- Carries the power connector on a servo motor's flat side and houses its leads.
- Datum: the motor's side face.
- Connector: flange 30.2 mm square, 3.2 mm holes on a 23 mm square; behind the flange a 19 mm shell 4 mm deep, then solder cups 3 mm deep.
- Motor side: M3 threads on the same 23 mm square, cut right through the motor's wall; leads emerge 8 mm behind its centre through a bush with a 9.5 mm head; an earth screw stands 8 mm to one side, 3.7 mm high.
- Four 1.3 mm leads, each with a spare turn, so that the connector can be lifted for soldering.
- The connector's flange may lie at most 30 mm above the datum.
- Flat rubber gaskets, 1.5 mm thick, at both ends want 20% squeeze.
- Plugs are tightened by hand; IP44.
- 12,000 a year.

The pedestal is a short, hollow square tower, and its gasket seats need no machining if they are cast well. I die-cast it in A380 and only drill it.

Raised corners, 1.2 mm high at both ends, meet motor and connector metal to metal, so a 1.5 mm gasket is squeezed by 20%. Overall it stands 21.9 mm high. The connector's back takes 7 mm of that, and 14.9 mm is left for the spare turns.

The foot is 33.5 mm square and leans in 3° a side to 31.5 mm, still wider than the connector's flange. The room inside is 26 mm wide at the foot, with 2.2° of draft and walls of about 3.5 mm. It passes round four bosses that hold 3.4 mm through holes, so one set of long M3 screws clamps connector, pedestal and both gaskets to the motor. The screws stand outside the gaskets and their threads open into the motor, so they must go in with thread sealant to keep IP44.

The model, in CadQuery:

```python
"""Power pedestal. z = 0 is the foot's gasket seat, 1.2 mm above the motor's side face; z rises toward the connector."""

import cadquery as cq

CLEAR = {2: 2.2, 3: 3.4, 4: 4.5}  # clearance holes
GASKET_GAP = 1.2
LAND_FROM = 1.2
POWER = (30.2, 23, 22.2, 14, 19, 4)  # shell 14S, 7/8-20
RECEPTACLE_R = 3.5
PEDESTAL_H = 19.5
PEDESTAL_BASE = 33.5
PEDESTAL_R = 4.5
PEDESTAL_ROOM = 26
PEDESTAL_DRAFT = 3


def square(pitch):
    return [(sx * pitch / 2, sy * pitch / 2) for sx in (1, -1) for sy in (1, -1)]


def drafted(sketch, height, angle):
    """A sketch raised from a plane, its sides leaning in by the draft angle."""
    return cq.Workplane("XY").placeSketch(sketch).extrude(height, taper=angle)


def clover(width, pitch, boss_r, corner_r):
    """A square opening that passes round four screw bosses."""
    return (
        cq.Sketch()
        .rect(width, width)
        .push(square(pitch))
        .circle(boss_r, mode="s")
        .reset()
        .push(square(pitch + 2 * boss_r))
        .rect(2 * boss_r, 2 * boss_r, mode="s")
        .reset()
        .clean()
        .vertices()
        .fillet(corner_r)
        .reset()
    )


def lands(width, pitch, corner_r):
    """Four raised corners of a gasket's seat, on which the screws clamp metal to metal."""
    gap = pitch - 2 * LAND_FROM
    sketch = (
        cq.Sketch()
        .rect(width, width)
        .vertices()
        .fillet(corner_r)
        .reset()
        .rect(width, gap, mode="s")
        .rect(gap, width, mode="s")
        .reset()
        .vertices()
        .filter(lambda v: min(abs(v.X), abs(v.Y)) < gap / 2 + 0.01)
        .fillet(0.6)
        .reset()
    )
    return drafted(sketch, GASKET_GAP, 5)


def pedestal_casting():
    base = cq.Sketch().rect(PEDESTAL_BASE, PEDESTAL_BASE).vertices().fillet(PEDESTAL_R).reset()
    return (
        drafted(base, PEDESTAL_H, PEDESTAL_DRAFT)
        .cut(drafted(clover(PEDESTAL_ROOM, POWER[1], 3, 1.8), PEDESTAL_H, 2.2))
        .union(lands(PEDESTAL_BASE - 1, POWER[1], PEDESTAL_R - 0.5).mirror("XY"))
        .union(lands(POWER[0], POWER[1], RECEPTACLE_R).translate((0, 0, PEDESTAL_H)))
    )


pedestal = (
    pedestal_casting()
    .copyWorkplane(cq.Workplane("XY", origin=(0, 0, PEDESTAL_H + GASKET_GAP)))
    .pushPoints(square(POWER[1]))
    .hole(CLEAR[3])
)

result = pedestal
```
